On the cross bar that carries a tractor's lower hitch links, something must keep the stabiliser's ball at its distance from the lift cylinder's fork.

- The bar is 50 mm in diameter.
- Measured out from the tractor's middle, the fork's outer face is at 339.3 mm and the ball's inner face at 401 mm. Leave about 0.3 mm of play at each end.
- The fork's outer face is a flat cheek there, 84 mm wide and rounded about the bar. The ball's flat is a ring of only 55 mm outside diameter.
- Thrust along the bar: up to 12 kN, from a 50 kN stabiliser standing 14 degrees off square.
- It must slide on by hand, also after years in mud.
- 300 a year.

The gap is 61.7 mm, so a length of 61.1 mm leaves 0.3 mm at each end. The bore is 50.4 mm, loose enough to slide over a bar that has been in the field.

What I can choose is the outside. The ball offers only a narrow ring, so the spacer must cover all of it: 60 mm reaches past the ball's 55 mm and stays within the fork's 84 mm cheek. At 12 kN the ring carries about 31 MPa and the 4.8 mm wall 14 MPa, which S355 takes easily.

It is sawn from 60 x 6 mm tube, bored to 50.4 mm, faced to length and painted. Tube with a 5 mm wall would save the boring, but its 50 mm bore won't slide over the bar. Nothing here calls for a flange, a step or a hardened face.

The model, in build123d:

```python
"""Outer spacer. Z runs outward along the bar; z = 0 is the end at the fork, 339.6 mm from the tractor's middle."""

import math
from build123d import *

LINK_X = 295
PIVOT_BAR_D = 50
STABILISER_PIVOT_X = 430  # inboard of its end, so that it sways clear of the tyre
PIVOT_BALL = (80, 58, PIVOT_BAR_D + 0.3)


def sin(degrees):
    return math.sin(math.radians(degrees))


def tan(degrees):
    return math.tan(math.radians(degrees))


def corner_edges(corners, radii, closed):
    """Straight legs between corners, joined by arcs of the given radii."""
    arcs = []
    for k, (b, r) in enumerate(zip(corners, radii)):
        back, on = (corners[k - 1] - b).normalized(), (corners[(k + 1) % len(corners)] - b).normalized()
        half = back.get_angle(on) / 2 if r and (closed or 0 < k < len(corners) - 1) else 90
        arcs.append((b + back * (r / tan(half)), b + (back + on).normalized() * (r / sin(half) - r), b + on * (r / tan(half))) if half < 89.99 else (b, None, b))
    edges = []
    for this, after in zip(arcs, arcs[1:] + arcs[:1] * closed):
        edges += [Edge.make_three_point_arc(*this)] if this[1] is not None else []
        edges += [Edge.make_line(this[2], after[0])] if (this[2] - after[0]).length > 1e-6 else []
    return edges


def outline(points, radius=0, plane=Plane.XY):
    """A polygon on a plane; radius rounds its corners, all alike or each by its own."""
    corners = [Vector(p) for p in points]
    face = Face(Wire(corner_edges(corners, radius if isinstance(radius, list) else [radius] * len(corners), True)))
    return Sketch([plane * (face if face.normal_at().Z > 0 else -face)])


def spun(points):
    """A half section of (radius, z) points, to revolve about Z."""
    return outline(points, plane=Plane.XZ)


def stepped(outside, bore=None, edge=0.8):
    """The half section of a turned piece. outside and bore list (diameter, from z, to z) upward; the corners that stand out are chamfered by edge."""
    corners = [(d / 2, z) for d, z0, z1 in outside for z in (z0, z1)]
    corners += [(d / 2, z) for d, z0, z1 in (bore or [(0, outside[0][1], outside[-1][2])])[::-1] for z in (z1, z0)]
    corners, points = [Vector(p) for p in corners], []
    for a, b, c in zip(corners[-1:] + corners, corners, corners[1:] + corners[:1]):
        broken = edge and b.X > 0 and (b - a).cross(c - b).Z > 0 and min((b - a).length, (c - b).length) > 2.2 * edge
        points += [b + (a - b).normalized() * edge, b + (c - b).normalized() * edge] if broken else [b]
    return spun(points)


def turned(outside, bore=None, edge=0.8):
    with BuildPart() as piece:
        revolve(stepped(outside, bore, edge), Axis.Z)
    return piece.part


CHEEK_T = 10
CHEEK_BOSS_T = 5
CLEVIS_HALF = PIVOT_BALL[1] / 2 + 0.3 + CHEEK_BOSS_T + CHEEK_T
length = STABILISER_PIVOT_X - PIVOT_BALL[1] / 2 - LINK_X - CLEVIS_HALF - 0.6

result = turned([(60, 0, length)], [(PIVOT_BAR_D + 0.4, 0, length)], 0)
```
